Between a servo's output gear and its position sensor runs a coupler that must turn both together without play, through 95° each way, against only the sensor's friction. Let zero be where the sensor shaft's flat begins, z up. That shaft is 3.0 mm in diameter, has its flat 0.8 mm from the centre and ends at 2.4; the sensor's fixed collar stops at −0.2. The room round the coupler is 6.0 mm wide up to 3.4, then a 3.5 mm bore with a 0.3 mm countersunk mouth up to 9.15. The gear's face is at 9.45, with an obround slot 2.3 × 1.7 mm and 1.7 deep, parallel to the flat and 0.3 mm off centre along its length, to the left as one faces the flat with gear and sensor at mid-travel. The gear is lowered on blind. We build 2,000 a year, greased inside.

Play here becomes steering error, yet both mating parts have tolerances. I therefore let the coupler deform: eight small ribs in the socket and eight on the tab are each crushed by 0.08 mm. Acetal suits that and slides well, and moulding forms the ribs at no extra cost per piece.

A 5.2 mm cup, 3.2 mm high, takes the flatted shaft to its full 2.4 mm. A 3.2 mm stem passes up the 3.5 mm bore, joined to the cup by a 0.6 mm fillet. The stem ends at 9.25, 0.2 mm short of the gear, so the coupler is held endwise between shaft and gear without being squeezed.

The tab is 1.5 mm high and off centre like the slot, so it enters one way only; its bevelled end finds the slot blind. Cup and stem have 0.5° of draft outside, and the mould parts at the cup's mouth.

CAD program (build123d, mm):

```python
"""Coupler. Takes the potentiometer's flatted shaft and is driven by the output gear's slot, both on crush ribs; it is shut in between them."""

from collections import namedtuple
from build123d import *

FIRST_FACE = 1.4
FACE_GAP = 0.35
Z_FIRST = 25.6
Z_SECOND = Z_FIRST + FIRST_FACE + FACE_GAP
Bearing = namedtuple("Bearing", "bore outside width")
BEARING = Bearing(6, 13, 3.5)
Z_LOWER_BEARING = Z_SECOND
RELIEF_DEPTH = 0.2
SLOT_L = 2.3
SLOT_W = 1.7
SLOT_OFFSET = 0.3
LEAD_IN = 0.2
POT_SHAFT_D = 3
POT_FLAT = 0.8
Z_COUPLER, CUP_D, CUP_H, SOCKET_DEPTH, STEM_D, STEM_FLOAT, TAB_H, DRAFT = 21.6, 5.2, 3.2, 2.4, 3.2, 0.2, 1.5, 0.5
COUPLER_PLAY, RIB_D, RIB_CRUSH, RIB_COUNT, RIB_BLEND, STEM_FILLET = 0.04, 0.6, 0.08, 8, 0.2, 0.6


def level(z):
    return Plane.XY.offset(z)


def flatted(diameter, flat):
    with BuildSketch() as outline:
        Circle(diameter / 2)
        with Locations((0, flat)):
            Rectangle(diameter, diameter, align=(Align.CENTER, Align.MIN), mode=Mode.SUBTRACT)
    return outline.sketch


def slot_outline(grow=0.0):
    with BuildSketch() as outline:
        with Locations((SLOT_OFFSET, 0)):
            SlotOverall(SLOT_L + 2 * grow, SLOT_W + 2 * grow)
    return outline.sketch


SLOT_FROM = BEARING.width + RELIEF_DEPTH
STEM_TOP = Z_LOWER_BEARING + SLOT_FROM - STEM_FLOAT - Z_COUPLER


def rib_centres(outline, side):
    """Crush ribs that press on an outline from outside (side 1) or from inside (side -1)."""
    path = outline.wire().offset_2d(side * (RIB_D / 2 - RIB_CRUSH))
    return [path.position_at(n / RIB_COUNT) for n in range(RIB_COUNT)]


def tab_outline():
    centres = rib_centres(slot_outline(), -1)
    with BuildSketch() as outline:
        with BuildLine():
            Polyline(centres, close=True)
        make_face()
        with Locations(*centres):
            Circle(RIB_D / 2)
        offset(amount=RIB_BLEND)
        offset(amount=-RIB_BLEND)
    return outline.sketch


def socket_outline():
    shaft = flatted(POT_SHAFT_D, POT_FLAT)
    with BuildSketch() as outline:
        offset(shaft, COUPLER_PLAY)
        with Locations(*rib_centres(shaft, 1)):
            Circle(RIB_D / 2, mode=Mode.SUBTRACT)
        offset(amount=-RIB_BLEND)
        offset(amount=RIB_BLEND)
    return outline.sketch


with BuildPart() as coupler:
    with BuildSketch():
        Circle(CUP_D / 2)
    extrude(amount=CUP_H, taper=DRAFT)
    with BuildSketch(level(CUP_H)):
        Circle(STEM_D / 2)
    extrude(amount=STEM_TOP - CUP_H, taper=DRAFT)
    fillet(coupler.edges().filter_by(GeomType.CIRCLE).group_by(Axis.Z)[1].sort_by(SortBy.RADIUS)[0], STEM_FILLET)
    extrude(level(STEM_TOP) * tab_outline(), TAB_H, dir=(0, 0, 1))
    lead_in = level(STEM_TOP + TAB_H) * slot_outline(-LEAD_IN / 2)
    extrude(lead_in, STEM_TOP + TAB_H, dir=(0, 0, -1), taper=-30, mode=Mode.INTERSECT)
    extrude(socket_outline(), SOCKET_DEPTH, dir=(0, 0, 1), mode=Mode.SUBTRACT)

result = coupler.part
```
